On the helicopter's outer rotor shaft, two hinged linkages make swashplate rings turn with the shaft. Each linkage hinges on one of these parts. Two per machine, ten a year.

The shaft is ground to 19.96 mm and smooth at both places, and the part comes on from the shaft's end. The angle is set at assembly, so it must be free to turn until it is fixed. From the shaft's axis, the linkage's pivot lies 18 mm out, level and square to the radius. It is a shoulder screw with an M3 thread 4.5 long, and the linkage's arm rubs on a face 3 mm to one side of the radius.

Along the shaft there is room for 5 mm above and below the pivot. Everything turns at 1,310 rpm. The linkage pulls outward with about 8 N; allow 0.2 N m of bearing drag.

The angle is set on assembly and the shaft has no key here, so the part grips by friction: a slit ring with one pinch screw. That also leaves the ground shaft unmarked, which a set screw would not.

The ring is bored 20 mm with 2.9 mm of wall, thin enough to close easily. It is 8 mm high, which leaves 1 mm of the room free at each side. A 6 mm thick lug reaches to 22 mm and carries the M3 pivot thread at 18. Its side is the arm's rubbing face.

Opposite the lug a 2.7 mm slit divides an 11 mm wide block. An M3 screw crosses it 17 mm from the axis, clear on one side and threaded on the other, so no nut can fly off. The block also partly balances the lug and its linkage.

I mill it from 7075 for the sake of the small threads.

The part in build123d (millimetres):

```python
"""Outer driver collar."""

from math import hypot
from build123d import *

CLEAR = {2.5: 2.9, 3: 3.4, 4: 4.5, 5: 5.5}
OUTER_D = 20
COLLAR_SLIT = 2.7
DRIVER_H = 8
OUTER_PIVOT_R = 18
LUG_W = 6
Y = Vector(0, 1, 0)
Z = Vector(0, 0, 1)
UP = (Align.CENTER, Align.CENTER, Align.MIN)
CUT = Mode.SUBTRACT


def at(point, way=Z, across=None):
    """A place at point, its z along way and its x along across."""
    return Location(Plane(origin=Vector(point), x_dir=across, z_dir=Vector(way)))


def outline(points, plane=Plane.XY, radius=0):
    if sum(a[0] * b[1] - b[0] * a[1] for a, b in zip(points, [*points[1:], points[0]])) < 0:
        points = points[::-1]
    with BuildSketch(plane) as sketch:
        Polygon(*points, align=None)
        if radius:
            fillet(sketch.vertices(), radius)
    return sketch.sketch


def mirrored(half):
    return [*half, *[(-x, y) for x, y in reversed(half)]]


def drill(points, way, d, depth):
    with Locations(*[at(p, way) for p in points]):
        Cylinder(d / 2, depth, align=UP, mode=CUT)


bore = OUTER_D
pivot_r = OUTER_PIVOT_R
offset = 0

pinch = -bore / 2 - 7
with BuildPart() as collar:
    with BuildSketch() as plan:
        Circle(bore / 2 + 2.9)
        add(outline([(x, offset + y) for y, x in mirrored([(LUG_W / 2, 1), (LUG_W / 2, pivot_r + 4)])]))
        add(outline([(x, y) for y, x in mirrored([(5.5, pinch - 3.5), (5.5, -1)])]))
        fillet(plan.vertices().filter_by(lambda v: abs(hypot(v.X, v.Y) - bore / 2 - 2.9) < 0.01 and abs(v.X) > 3 and abs(v.Y) > 1), 1.5)
        if offset:
            add(outline([(0, offset), (2, offset), (2, offset + LUG_W / 2), (-1.4, offset + LUG_W / 2)]))
        Circle(bore / 2, mode=CUT)
        Rectangle(-2 * pinch, COLLAR_SLIT, align=(Align.MAX, Align.CENTER), mode=CUT)
    extrude(amount=DRIVER_H / 2, both=True)
    drill([(pivot_r, offset - LUG_W / 2, 0)], Y, 3, LUG_W)
    drill([(pinch, 0, 0)], Y, 3, 5.5)
    drill([(pinch, 0, 0)], -Y, CLEAR[3], 5.5)

result = collar.part
```
